An air duct in a robot vacuum is open below: the robot's flat plastic floor forms its underside. The joint between duct and floor needs a seal.

Positions are from the blower's axis, seen from above, x forward and y left.

- The duct's walls are 2 mm thick. Their outside runs round the blower from x = -28 to 26 and y = -28 to 28, with 27 mm corners at the rear.
- From there it widens to (42, -18) and (42, 40), and joins a cross shaft that spans x = 38 to 48.2 and y = -19 to 81.
- Screws on fixed posts hold the duct's foot 1 mm above the floor.
- Inside, the pressure is up to 2,100 Pa below the room.
- The seal must stay on the duct while this is lowered in, and then last the robot's life unattended.
- 500,000 a year.

The posts fix the gap at 1 mm, so the seal carries no load and can be soft. It must also keep air out and stay springy for years: open-cell foam lets air through, and polyethylene foam stays flat once pressed. I choose 1.5 mm closed-cell EPDM foam, which is pressed by a third and evens out the warp of two large mouldings.

Its outline follows the duct's foot in one closed loop, with no joint that could leak where the round part meets the shaft. Cutting it flat from sheet makes that shape as cheap as a plain ring.

The band is 3.2 mm wide under a 2 mm wall, and slightly narrower where the outline slants. It stands out 0.3 mm outside and 0.9 mm inside, so the wall still lands on foam if the ring is stuck on slightly askew. Most of the surplus lies inside the duct, where it narrows the passage very little. The band is glued to the duct's foot before assembly.

CAD program (build123d, mm):

```python
"""Foot gasket. The origin is the middle of the robot; the blower's axis is at FAN."""

import math
from build123d import *

SHELL = 3
DRAFT = 0.6
REAR_Z = 14
REAR_TOP = REAR_Z + SHELL
FILTER_Y = (-90, 4)
FAN = (-98, -74)
DUCT_X = (-60, -50.2)
DUCT_TOP = 60.5
PLENUM_R = 28
DUCT_Z = REAR_TOP + 1


def closed(edges):
    face = Face(Wire(edges))
    return face if face.normal_at().Z > 0 else Face(Wire([e.reversed() for e in reversed(edges)]))


def outline(*corners):
    """A polygon; a corner (x, y, r) is rounded."""
    points, spans, edges = [Vector(*c[:2]) for c in corners], [], []
    for k, (corner, p) in enumerate(zip(corners, points)):
        if len(corner) < 3 or not corner[2]:
            spans.append([p])
            continue
        u, v = (points[k - 1] - p).normalized(), (points[(k + 1) % len(points)] - p).normalized()
        half, r = math.acos(u.dot(v)) / 2, corner[2]
        spans.append([p + u * (r / math.tan(half)), p + (u + v).normalized() * (r / math.sin(half) - r), p + v * (r / math.tan(half))])
    for span, following in zip(spans, spans[1:] + spans[:1]):
        if len(span) == 3:
            edges.append(Edge.make_three_point_arc(*span))
        if (span[-1] - following[0]).length > 1e-6:
            edges.append(Edge.make_line(span[-1], following[0]))
    return closed(edges)


def rect(x0, x1, y0, y1, r=0):
    (x0, x1), (y0, y1) = sorted((x0, x1)), sorted((y0, y1))
    return outline((x0, y0, r), (x1, y0, r), (x1, y1, r), (x0, y1, r))


def lean(height):
    """What the draft takes off a side over this height."""
    return abs(height) * math.tan(math.radians(DRAFT))


FOOT_GASKET_T = 1.5


def duct_plans(inset, front):
    """Plans of the shaft behind the filter, and of the flat passage under the fan."""
    back, y, r = DUCT_X[0], (FILTER_Y[0] - 3 + inset, FILTER_Y[1] + 3 - inset), PLENUM_R - inset
    flat = outline((FAN[0] - r, FAN[1] - r, r - 1), (back - 12, FAN[1] - r), (back + 4, y[0] + 1), (back + 4, FAN[1] + 40 - inset), (back - 12, FAN[1] + r), (FAN[0] - r, FAN[1] + r, r - 1))
    return rect(back + inset, front - inset, *y), flat


DUCT_FRONT = DUCT_X[1] + lean(DUCT_TOP - DUCT_Z)

outer, inner = (shaft + flat for shaft, flat in (duct_plans(inset, DUCT_FRONT) for inset in (-0.3, 2.9)))
with BuildPart() as part:
    extrude(outer - inner, FOOT_GASKET_T)

result = part.part
```
